When the tether snatches, a 2.4 kg battery inside the boat's hull is thrown fore or aft with 110 N. It needs a stop at each end, and I would like one shape to serve both.

From the battery's middle: the battery is 65 mm long fore and aft, 151 across and 94 high, with its underside 34 above the keel. Other foam grips its sides and holds down its top, so that it doesn't tip. Forward is the outer wall of a round well, radius about 110, centred 274 away. Aft is a flat foam face, 173 away. The hull's bottom is a V, whose inner face is about 20 above the keel at 70 off centre. The stops go in through a 226 mm round opening and must hold without fasteners or hard edges. Two a boat makes 300 a year.

Closed-cell foam can be wedged in place, and takes the blow softly. The block is 140 wide, so its lower edges rest on the V, and 50 high.

One end is flat and presses 1 mm into the battery. The other is hollowed to R109, a little tighter than the well, and has a flat horn on each side. Facing forward, the hollow sits on the well; facing aft, the horns press 1 mm into the flat face. So one routed shape serves both ends.

The block overlaps the battery's lower 35 mm. Over a 128 mm width, 110 N gives about 25 kPa. The two horns have only some 19 cm² and see nearly 60 kPa, so the aft block will squash more; the foam's grade should be tried for that. Corners are rounded to R6.

The model, in build123d:

```python
"""Battery chock. Origin: under the battery's middle, level with the chock's underside, 19 above the keel; x runs from the battery toward the hollow, z up."""

from build123d import *

WALL = 4  # rotomoulded skin
WELL_X = 606
WELL_D = 210
BATTERY_X = 880
BATTERY = (65, 151, 94)
FOAM_GRIP = 2
CHOCK_W = 140
CHOCK_T = 50
CHOCK_R = 6
MODEM_X = 1053


def outline(corners):
    """A face through corners (x, y, radius)."""
    with BuildSketch() as face:
        turn = sum(a[0] * b[1] - a[1] * b[0] for a, b in zip(corners, corners[1:] + corners[:1]))
        Polygon(*[c[:2] for c in corners[::1 if turn > 0 else -1]], align=None)
        for x, y, *radius in corners:
            if any(radius):
                fillet(face.vertices().sort_by_distance((x, y, 0))[0], radius[0])
    return face.sketch


def chock_outline():
    """From the battery's middle. Forward, its hollow bears on the wall of the well; aft, its two horns bear on the flat foam face at MODEM_X."""
    near, far, half = BATTERY[0] / 2 - FOAM_GRIP / 2, MODEM_X - BATTERY_X + FOAM_GRIP / 2, CHOCK_W / 2
    with BuildSketch() as chock:
        add(outline([(near, -half), (far, -half), (far, half), (near, half)]))
        with Locations((BATTERY_X - WELL_X, 0)):
            Circle(WELL_D / 2 + WALL, mode=Mode.SUBTRACT)
        fillet(chock.vertices(), CHOCK_R)
    return chock.sketch


with BuildPart() as chock:
    extrude(chock_outline(), amount=CHOCK_T)

result = chock.part
```
